Design the secondary terminal of a 5 A transformer. It takes the customer's M4 lug outside the case and one winding wire, 1.4 mm in diameter, inside.

All depths are below the contact face, from the screw's axis. An M4 nut, 7 mm across flats and 3.2 mm high, sits directly under the terminal, held from turning by ribs 11.1 mm wide overall. The case wall lies from 4.5 to 7.0 mm down. It is split along the terminal's centre line and has two slots, each 1.4 x 5.2 mm, 13.2 mm apart; the wall halves close round whatever passes through. Taped core steel lies 15.8 mm down and needs 3 mm of air.

Lugs are up to 9.5 mm wide. Current is 5 A, with about 150 A for one second in a fault. 40,000 a year.

The two slots suggest a bridge: a flat top over the nut and a leg down each side. C260 brass bends well, conducts and solders, and a progressive die can pierce, notch and bend it at this volume. It is tinned.

The strip is 1.2 mm thick and 10 mm wide, enough for the lug. The flat is 9.6 mm long between bends of 1.2 mm inner radius, and its 4.3 mm hole stays clear of them.

Each leg is notched to 5 mm over a length of 2.8 mm. The 2.5 mm wall closes into the notches and holds the terminal both ways, without a fastener. A neck of 6 mm² carries 150 A at 25 A/mm².

Below the wall each leg ends in a tag with a 1.8 mm eye, so the wire can be hooked in before soldering. The tags end 11.9 mm down, 3.9 mm from the core's tape.

The model, in OpenSCAD:

```openscad
// Terminal. A bridge whose contact face is z = 0, with z running down into the case; its notched legs grip the case's wall and end in pierced solder tags.

$fn = 96;

WINDOW_Y = 60;
LIMB = 27;
TOP = WINDOW_Y + LIMB;
WALL = 2;
SEAT = TOP + 0.5;  // the case wall's outer face
CONTACT_Y = TOP + 5;

STRIP_T = 1.2;
STRIP_W = 10;
STRIP_R = 1.2;
FLAT_L = 9.6;
NECK_W = 5;
NECK_L = 2.8;

TAG_L = 4.7;
TAG_R = 0.3;
EYE_D = 1.8;
EYE_DROP = 2;
SCREW_HOLE = 4.3;

TAG_X = FLAT_L / 2 + STRIP_R + STRIP_T;
TAG_DROP = CONTACT_Y - (SEAT + TOP - WALL - NECK_L) / 2;
eps = 0.01;

// Rounded rectangle, centred in x and standing on y = 0
module rounded_on_base(w, h, r) {
    translate([0, h / 2])
        offset(r = r)
            square([w - 2 * r, h - 2 * r], center = true);
}

// The bent strip, seen along y; its legs run on past the tags
module bend() {
    difference() {
        rounded_on_base(2 * TAG_X, 4 * TAG_L, STRIP_R + STRIP_T);
        translate([0, STRIP_T])
            rounded_on_base(2 * (TAG_X - STRIP_T), 4 * TAG_L, STRIP_R);
    }
}

// The notched leg, seen along x; it runs on to z = -1 to keep the contact face's edges sharp
module leg() {
    offset(r = TAG_R) offset(delta = -TAG_R)      // outer corners
        offset(r = -TAG_R) offset(delta = TAG_R)  // inner corners
            difference() {
                translate([-STRIP_W / 2, -1])
                    square([STRIP_W, TAG_DROP + TAG_L + 1]);
                for (s = [-1, 1])
                    translate([s * (NECK_W + STRIP_W) / 2, TAG_DROP - NECK_L / 2])
                        square([STRIP_W, NECK_L], center = true);
            }
}

module terminal() {
    difference() {
        intersection() {
            rotate([90, 0, 0])
                linear_extrude(height = STRIP_W + 2, center = true)
                    bend();
            rotate([90, 0, 90])
                linear_extrude(height = 2 * TAG_X + 2, center = true)
                    leg();
        }

        // screw hole
        translate([0, 0, -eps])
            cylinder(d = SCREW_HOLE, h = STRIP_T + 2 * eps);

        // eyes of the solder tags
        translate([0, 0, TAG_DROP + EYE_DROP])
            rotate([0, 90, 0])
                cylinder(d = EYE_D, h = 2 * TAG_X + 2 * eps, center = true);
    }
}

terminal();
```
